- Core of a slipping clutch between a gear and the shaft that swings a robot's flippers.
- Positions run along the shaft from the robot's centre plane.
- Shaft: hexagon, 24 mm across flats.
- Plain bush: 35 mm bore, 40.3–50.3, with a 47 mm flange. It supports this part.
- Gear: 35.06 mm bore, 57.5–72.5, pitch radius 36 mm. A lining of 61 × 35.4 × 1.5 lies on each face.
- Pressure plate: 74–78, with three inward tangs 5.5 mm wide that reach to 14.25 mm from the axis. It must not turn on this part.
- Two disc springs, 36 mm bore, from 78; then a slotted nut M35 × 1.5, 8 mm high, from 82.65.
- An axle begins at 91.6.
- Loads: 155 N·m at slip, 10.3 kN of clamping, 4.3 kN at the teeth.
- Dry linings, sealed room. 120 a year.

One turned piece keeps bush, gear and nut in line. A nose of 34.95 mm runs in the bush, which takes the teeth's force off the shaft. A 65 mm flange, 5.5 mm thick, backs the first lining over its whole face. The gear turns on a 35 mm seat, and the same diameter continues as the M35 × 1.5 thread.

The broached hexagon is 24.06 mm across flats. Three 6 mm slots for the tangs lie over the middles of its flats, where the wall is thickest. They end 1 mm below the pressure plate, so the plate can follow as the linings wear.

In the groove before the thread about 300 mm² remain, and 10.3 kN gives 34 MPa. The flange's root is loaded harder. The lining presses at a mean radius of 24.7 mm, 7.2 mm outside the seat, and 10.3 kN × 7.2 mm on a root 110 mm round and 5.5 mm thick gives about 134 MPa in bending. 7075 yields near 500 MPa and bears both, and hard anodising gives the nose a wearing surface. An M3 set screw in the flange fixes the hub along the shaft.

The part in FreeCAD (millimetres):

```python
"""Clutch hub. Its nose runs in the bracket's bush, which so takes the teeth's force and holds the clutch in line for the shaft."""

import math
import FreeCAD as App
import Part
from FreeCAD import Vector

SHAFT_FLATS = 24
SWING_FACE_Y = 40
CLUTCH_Y0, CLUTCH_D, CLUTCH_SEAT, CLUTCH_FLANGE, HEX_PLAY = 50.5, 65, 35, 5.5, 0.06
LINING_T = 1.5
GEAR_W = 15
PRESSURE_T = 4
CLUTCH_NUT = (48, 8)
DISC_SPRING, DISC_CONE, DISC_SPRINGS = (36, 71, 2), 0.65, 2  # nested; the cone is 2.6 when free. They press with 10.3 kN, and with 5 % less after 0.3 of wear
TANGS = 3
TANG_R = 17
TANG_SLOT = 6
TANG_START = 30
GEAR_Y = CLUTCH_Y0 + CLUTCH_FLANGE + LINING_T
PRESSURE_Y = GEAR_Y + GEAR_W + LINING_T
SPRING_Y, TANG_FLOOR = PRESSURE_Y + PRESSURE_T, PRESSURE_Y - 1
NUT_Y = SPRING_Y + DISC_SPRINGS * DISC_SPRING[2] + DISC_CONE  # the nut is set on the bench until the gear slips at 155 N m
CLUTCH_Y1, CLUTCH_RELIEF, CLUTCH_NOSE = NUT_Y + CLUTCH_NUT[1], (SPRING_Y, SPRING_Y + 3), SWING_FACE_Y + 0.5
SET_SCREW_Y = CLUTCH_Y0 + CLUTCH_FLANGE / 2
BUSH_PLAY = 0.05


def polar(r, degrees):
    return r * math.cos(math.radians(degrees)), r * math.sin(math.radians(degrees))


def hexagon(across_flats, z):
    r = across_flats / 2 / math.cos(math.radians(30))
    return Part.Face(Part.makePolygon([Vector(*polar(r, 60 * k), z) for k in range(6)] + [Vector(r, 0, z)]))


def half_section(*corners):
    """The section to revolve about z, from corners (r, z) or (r, z, chamfer)."""
    places = [Vector(corner[0], 0, corner[1]) for corner in corners]
    points = []
    for k, corner in enumerate(corners):
        here = places[k]
        beside = [places[j % len(corners)] for j in (k - 1, k + 1)]
        points += [here + (p - here).normalize() * corner[2] for p in beside] if len(corner) > 2 else [here]
    return Part.Face(Part.makePolygon(points + points[:1]))


bore, seat, face, (y0, y1) = SHAFT_FLATS / 2, CLUTCH_SEAT / 2, CLUTCH_Y0 + CLUTCH_FLANGE, CLUTCH_RELIEF
nose = seat - BUSH_PLAY / 2
section = half_section((bore, CLUTCH_NOSE, 0.5), (nose, CLUTCH_NOSE, 0.8), (nose, CLUTCH_Y0), (CLUTCH_D / 2, CLUTCH_Y0, 0.5), (CLUTCH_D / 2, face, 0.2), (seat, face), (seat, y0),
                       (seat - 1.2, y0), (seat - 1.2, y1), (seat, y1), (seat, CLUTCH_Y1, 1), (bore, CLUTCH_Y1, 1))
hub = section.revolve(Vector(0, 0, 0), Vector(0, 0, 1), 360)
hub = hub.cut(hexagon(SHAFT_FLATS + HEX_PLAY, 0).extrude(Vector(0, 0, CLUTCH_Y1)))
for k in range(TANGS):
    place = Vector(*polar(TANG_R, TANG_START + 360 * k / TANGS), TANG_FLOOR)
    hub = hub.cut(Part.makeCylinder(TANG_SLOT / 2, CLUTCH_Y1 - TANG_FLOOR, place))
hub = hub.cut(Part.makeCylinder(3 / 2, CLUTCH_D / 2, Vector(0, -CLUTCH_D / 2, SET_SCREW_Y), Vector(0, 1, 0)))

result = hub.removeSplitter()
Part.show(result)
```
